A patrol robot's steel tub needs a flat land round its open top, on which the body shell is sealed against water jets. With y measured rearward from midway between the axles, the tub's 3 mm side walls have their outer faces 103 mm from the centre line, and its 1.5 mm end walls have theirs at y −413 and 387.5. The shell's floor lies 3.5 mm above the land on 7.1 mm round M5 standoffs with through threads, screwed from below, 122 mm to each side at y −410, −335, −175, −80, 80, 175, 335 and 378; electronics carriers, up to 200 mm wide and starting at y −400, must drop in through the opening. The rearmost carrier, which lies from y 238 to 383, is lowered 12 mm further forward and then slid back under the land. The land carries the shell's weight and driving shocks. We need 100 a year.

Four separate flanges would leave four steps under the gasket, so the land is one closed frame, laser-cut from 2 mm S235. It welds to the steel tub and is powder-coated with it.

The frame is 262 mm wide and 806.5 mm long. Its opening is 202 mm wide and runs from y −402 to 372, which lets the carriers through and still rests on 2 mm of each side wall for the weld.

At the sides the land is 30 mm wide. That gives a 10 mm foam strip its own track near the opening, and puts the 16 screws outside it, so their holes in the land don't open into the tub. The standoffs' threads do pass through the shell's floor, though, and the shell is open to the tub: water that creeps along a thread could still run in, so each screw must carry a sealing patch. The ends have 17 and 15.5 mm, enough for the foam.

The holes are 6 mm for M5. This takes up the scatter of two welded bodies, and the 7.1 mm standoffs still can't drop through. The long, thin sides must be clamped flat for welding.

The part in OpenSCAD (millimetres):

```openscad
// Hull rim. One flat land all round the tub, for the shell's gasket.

$fn = 96;
eps = 0.01;

WALL_T = 3;   // the tub's side walls
SHEET = 2;    // this land
THIN = 1.5;   // the tub's end walls
HULL_X = 103;
HULL_TOP = 407;
HULL_FLANGE = 131;
HULL_FRONT = -413;
HULL_REAR = 386;
HULL_IN = HULL_X - WALL_T;
HULL_GAP = 3.5;
HULL_MOUTH = [-402, 372];
WALL_TOP = HULL_TOP - HULL_GAP - SHEET;

SHELL_SCREWS = [
    for (x = [-1, 1] * (HULL_FLANGE - 9), y = [-410, -335, -175, -80, 80, 175, 335, 378]) [x, y]
];

// A rectangle from -x to x and from front to rear, its corners rounded by one radius.
module outline(x, front, rear, radius) {
    offset(r = radius)
        offset(delta = -radius)
            translate([-x, front])
                square([2 * x, rear - front]);
}

translate([0, 0, WALL_TOP])
    difference() {
        linear_extrude(SHEET)
            outline(HULL_FLANGE, HULL_FRONT - 6, HULL_REAR + THIN, radius = 3);

        translate([0, 0, -eps])
            linear_extrude(SHEET + 2 * eps)
                outline(HULL_IN + 1, HULL_MOUTH[0], HULL_MOUTH[1], radius = 3);

        for (p = SHELL_SCREWS)
            translate([p.x, p.y, -eps])
                cylinder(d = 6, h = SHEET + 2 * eps);
    }
```
